The front top of a robot's rounded base needs a cover that visitors may touch and knock.

Coordinates in mm: floor z = 0, y to the rear, x = 0 the centreline.
- Outer surface at x = 0 through (y, z): (-303, 100), (-290, 150), (-245, 177), (-180, 188), (-122, 197). At x = ±135: (-284, 100), (-271, 155), (-236, 188), (-198, 214).
- Side covers meet it along a line that, from the front, runs (±88, 88), (±150, 122), (±170, 170), (±55, 299), its first three corners rounded to radii of 120, 60 and 28; seam 0.5.
- A moving leg needs |x| < 45 open behind y = -118.
- A lidar 42 in diameter stands upright at (112, -238) and passes through the surface.
- Supports: four posts 7 across, tops at (±60, -271, 152) and (±62, -222, 172). They come loose, and an M4 screw from under the base holds each.
- No screw heads outside.
- 150 a year, glossy white.

Visitors' knocks and a smooth painted face point to PC-ABS, injection moulded. The cover is an open shell that leaves its mould vertically, so one simple tool serves, and the wall is an even 3 mm.

The openings, slots and bosses follow that pull with 1° of draft. The leg's opening is about 92 mm wide at its narrowest and widens upward. The lidar's hole meets the sloping surface about 44 mm wide at its front edge and 45 mm at its rear, which leaves 1 mm in front and 1.5 mm behind.

To keep the outside free of screws, each post ends in a 3.5 mm thread-forming stud. The posts are turned into the cover on the bench, and screwed down from below once it is in place. Four bosses, 7 mm across at the foot, come down to the posts, with holes 2.8 mm wide in which the studs cut their thread. The 7 mm studs need holes only 8 mm deep, but those would leave about 5 mm of plastic over each instead of 3, and the face would sink there as it cools. So the holes run on 0.3 mm into the wall, about 10 mm deep, and leave 2.7 mm over them.

The boss round each hole is 2.1 mm thick at the foot and, with its draft, 2.3 mm at the root. That is about 76% of the wall, where a glossy face wants 60% at most; a thinner one could split as the stud cuts its thread. It can leave a faint mark, so the painter fills these four spots with a two-part filler that doesn't attack PC-ABS, and rubs them flat before the white goes on. That is handwork on 600 spots a year, and it gives the painted face its smooth gloss there too.

Two upright slots, 3 mm wide, mark the front corners.

The part in CadQuery (millimetres):

```python
"""Hood."""

import math
import cadquery as cq

SEAM = 0.5  # between two covers
DRAFT = 1
SLOPE = math.tan(math.radians(DRAFT))
X = cq.Vector(1, 0, 0)


def even(rows, count):
    """Rows at even steps, on curves that pass through the given ones and never overshoot them."""
    steps = [math.hypot(b[0] - a[0], max(abs(v - u) for u, v in zip(a[1:], b[1:]))) for a, b in zip(rows, rows[1:])]
    rates = [[(v - u) / h for u, v in zip(a, b)] for a, b, h in zip(rows, rows[1:], steps)]
    slopes = [rates[0], *([2 * p * q / (p + q) if p * q > 0 else 0 for p, q in zip(a, b)] for a, b in zip(rates, rates[1:])), rates[-1]]
    out = []
    for i in range(count):
        s, k = i * sum(steps) / (count - 1), 0
        while k < len(steps) - 1 and s > steps[k]:
            s, k = s - steps[k], k + 1
        t, h = s / steps[k], steps[k]
        out.append([(1 + 2 * t) * (1 - t) ** 2 * a + t * (1 - t) ** 2 * h * p + t * t * (3 - 2 * t) * b + t * t * (t - 1) * h * q
                    for a, b, p, q in zip(rows[k], rows[k + 1], slopes[k], slopes[k + 1])])
    return out


def both_sides(stations):
    return tuple((-s[0], *s[1:]) for s in stations[:0:-1]) + stations


LOBE_RIM = (236, -200, 30, -213, 100, -213, 146, -202, 180, -185, 203, -165, 220, -142, 232, -116, 238, -85, 238, -48, 222, -16, 190, -1, 148, 1, 103, -8, 30)
lobe_end = lambda x, share: (x, *(v if v == 30 else middle + (v - middle) * share for v, middle in zip(LOBE_RIM[1:], (-106, 100) * 14)))
BASE_STATIONS = both_sides((
    (0, -307, 30, -303, 100, -290, 150, -245, 177, -180, 188, -122, 197, -101, 235, -89, 306, -25, 347, 48, 314, 120, 228, 205, 172, 266, 122, 282, 30),
    (45, -305, 30, -301, 100, -288, 151, -243, 178, -180, 190, -126, 203, -104, 243, -90, 308, -25, 347, 48, 314, 118, 228, 200, 171, 259, 121, 274, 30),
    (90, -299, 30, -295, 100, -282, 153, -240, 182, -188, 203, -148, 231, -120, 270, -89, 314, -28, 339, 40, 308, 105, 228, 178, 169, 228, 117, 240, 30),
    (135, -288, 30, -284, 100, -271, 155, -236, 188, -198, 214, -165, 242, -133, 272, -95, 299, -43, 311, 22, 285, 78, 225, 125, 165, 158, 112, 164, 30),
    (172, -268, 30, -264, 100, -254, 155, -229, 191, -200, 217, -172, 240, -143, 260, -108, 277, -60, 284, -2, 263, 45, 213, 77, 160, 94, 108, 99, 30),
    (214, -230, 30, -227, 100, -223, 149, -210, 185, -190, 211, -168, 229, -143, 242, -114, 251, -79, 253, -36, 236, 2, 199, 23, 153, 30, 104, 33, 30),
    LOBE_RIM, lobe_end(247, 0.89), lobe_end(255, 0.71), lobe_end(259.5, 0.45)))
WALL = 3


def body(depth=0, count=65):
    """A smooth body along x through stations (x, y, z, y, z, ...), that many walls further in.
    The points run from the front over the top and are closed by a line."""
    rows = [[cq.Vector(x, y, z) for y, z in zip(flat[::2], flat[1::2])] for x, *flat in even(BASE_STATIONS, count)]
    wires = []
    for k, points in enumerate(rows):
        before, after = points[:1] + points[:-1], points[1:] + points[-1:]
        inward = [(b - a).cross(v - u).normalized() for a, b, u, v in zip(before, after, rows[max(k - 1, 0)], rows[min(k + 1, len(rows) - 1)])]
        if end := {0: X, len(rows) - 1: X * -1}.get(k):  # the wall is mitred to the flat ends
            inward = [(n + end) * (1 / (1 + n.dot(end))) for n in inward]
        points = [p + n * (depth * WALL) for p, n in zip(points, inward)]
        curve = cq.Edge.makeSpline(points, parameters=[float(i) for i in range(len(points))])
        wires.append(cq.Wire.assembleEdges([curve, cq.Edge.makeLine(points[-1], points[0])]))
    return cq.Solid.makeLoft(wires)


def funnel(x, y, width, length, radius, low, high):
    """A rounded rectangle around (x, y) at the height low, which widens upward by the draft."""
    grow = (high - low) * SLOPE
    bottom = cq.Sketch().rect(width, length).vertices().fillet(radius)
    top = cq.Sketch().rect(width + 2 * grow, length + 2 * grow).vertices().fillet(radius + grow)
    return (
        cq.Workplane("XY", origin=(x, y, low))
        .placeSketch(bottom, top.moved(cq.Location(cq.Vector(0, 0, high - low))))
        .loft()
    )


def cone(d, start, high):
    """A round body that widens upward by the draft."""
    return cq.Workplane(obj=cq.Solid.makeCone(d / 2, d / 2 + high * SLOPE, high, cq.Vector(*start), cq.Vector(0, 0, 1)))


DECK_Z = 75
DECK_T = 12
DECK = DECK_Z + DECK_T
LIDAR_AT, LIDAR_D, LIDAR_Z = (112, -238), 42, 136  # it rises through the hood on the left only
SLOT = (45.5, -118, 48, 180)  # half width, front, rear, at this height
SLOT = (45.5, -118, 180, 48) if SLOT[2] > SLOT[3] else SLOT
HOOD_Z = 88
CROWN_Y = -40
HOOD_VENT = (124, -277.5, 1.5, 134)  # a small upright slot at each front corner: x, its back, half width, its floor
HOOD_EDGE = ((88, HOOD_Z, 120), (150, 122, 60), (170, 170, 28), (38, 318, 0))  # x, z, radius of one half
HOOD_PILLARS = [(s * x, y, high) for s in (-1, 1) for x, y, high in ((60, -271, 65), (62, -222, 85))]
STUD_HOLE_D = 2.8
BOSS_D = 7


def ankle_slot():
    half, front, rear, low = SLOT
    return funnel(0, (front + rear) / 2, 2 * half, rear - front, 4, low, 400)


def hood_keep():
    """What the hood takes of the skin, seen from the front."""
    start = -CROWN_Y + SEAM
    corners = [(x, z) for x, z, _ in HOOD_EDGE]
    keep = (
        cq.Workplane("XZ", origin=(0, -start, 0))
        .polyline(corners + [(-x, z) for x, z in corners[::-1]])
        .close()
        .extrude(400 - start)
    )
    for x, z, radius in HOOD_EDGE:
        if radius:
            keep = (
                keep.edges("|Y")
                .filter(lambda e: abs(abs(e.Center().x) - x) < 0.01 and abs(e.Center().z - z) < 0.01)
                .fillet(radius)
            )
    return keep


hood = cq.Workplane(obj=body()).cut(cq.Workplane(obj=body(1))).intersect(hood_keep())

# Pads fill the room behind the wall
tips = [(x, y, DECK + high) for x, y, high in HOOD_PILLARS]
inside = cq.Workplane(obj=body(0.5))
for tip in tips:
    hood = hood.union(cone(BOSS_D, tip, 40).intersect(inside))

hood = hood.cut(ankle_slot()).cut(cone(LIDAR_D + 0.8, (*LIDAR_AT, LIDAR_Z), 100))
vent_x, vent_y, vent_half, vent_low = HOOD_VENT
for x in (-vent_x, vent_x):
    hood = hood.cut(funnel(x, vent_y - 10, 2 * vent_half, 20, vent_half - 0.1, vent_low, vent_low + 40))

# Their holes run on into the wall by a tenth of it, so that no thick plastic is left to sink.
# What still shows outside is filled and rubbed flat before painting.
pin_room = cq.Workplane(obj=body(0.9))
for tip in tips:
    hood = hood.cut(cq.Workplane("XY", origin=tip).circle(STUD_HOLE_D / 2).extrude(400).intersect(pin_room))

result = cq.Workplane(obj=max(hood.solids().vals(), key=lambda solid: solid.Volume()))
```
